A rover's body is a box 400 mm wide, open at the top, and this part closes all but its front strip. Measured from the box's rear face, it must reach to a seam at 399 mm, where half of a 22 mm wide beam supports its edge from below. M4 threads wait in the side walls, 4.5 mm in from the outer faces and 47, 179 and 295 mm from the rear. Four more lie 6 mm from the rear face, at 38 and 166 mm either side of the centreline. The top must stay flat and carry 5 kg; with that load at its middle it may sag 3 mm. It is removed for service outdoors in dust. Four are made a year.

A flat sheet does this without ribs or folds, and laser cutting needs no tooling for four a year. The thickness follows from the sag. Taken as a plate of 400 x 400 mm resting on its edges, 2 mm of aluminium sinks 1.8 mm under 50 N at the middle. At 1.5 mm it would sink 4.3 mm, which is too much.

The sheet is 6061, 400 mm wide and 398.75 mm long. It stops 0.25 mm short of the seam's centre, so that it lifts out without catching its neighbour. Ten 4.5 mm holes match the threads on three sides. The front edge has none, since the beam carries it. The outer corners are rounded by 1 mm. It weighs about 0.86 kg.

The model, in FreeCAD:

```python
"""Lid. The origin is on its underside, on the centreline, 237 mm ahead of the box's rear face; the front is towards -y."""

import FreeCAD as App
import Part
from FreeCAD import Vector

CLEAR = {2.5: 2.9, 3: 3.4, 4: 4.5, 5: 5.5}
HALF_W, HALF_L = 200, 237
SHEET_T = 2
SCREW_X, FRAME_SCREW_Y = 195.5, 231
LID_SEAM = -162
LID_SIDE_Y, LID_END_X = (-190, -58, 58, 190), (-166, -38, 38, 166)


def lid_screws():
    return [(x, y) for x in (-SCREW_X, SCREW_X) for y in LID_SIDE_Y] + [(x, y) for x in LID_END_X for y in (-FRAME_SCREW_Y, FRAME_SCREW_Y)]


def lid_sheet(y0, y1):
    sheet = Part.makeBox(2 * HALF_W, y1 - y0, SHEET_T, Vector(-HALF_W, y0, 0))
    corners = [e for e in sheet.Edges if abs(e.CenterOfMass.z - SHEET_T / 2) < 1e-6]
    sheet = sheet.makeFillet(1, corners)
    holes = [Part.makeCylinder(CLEAR[4] / 2, SHEET_T + 2, Vector(x, y, -1)) for x, y in lid_screws() if y0 < y < y1]
    return sheet.cut(holes)


lid = lid_sheet(LID_SEAM + 0.25, HALF_L)

result = lid
Part.show(result)
```
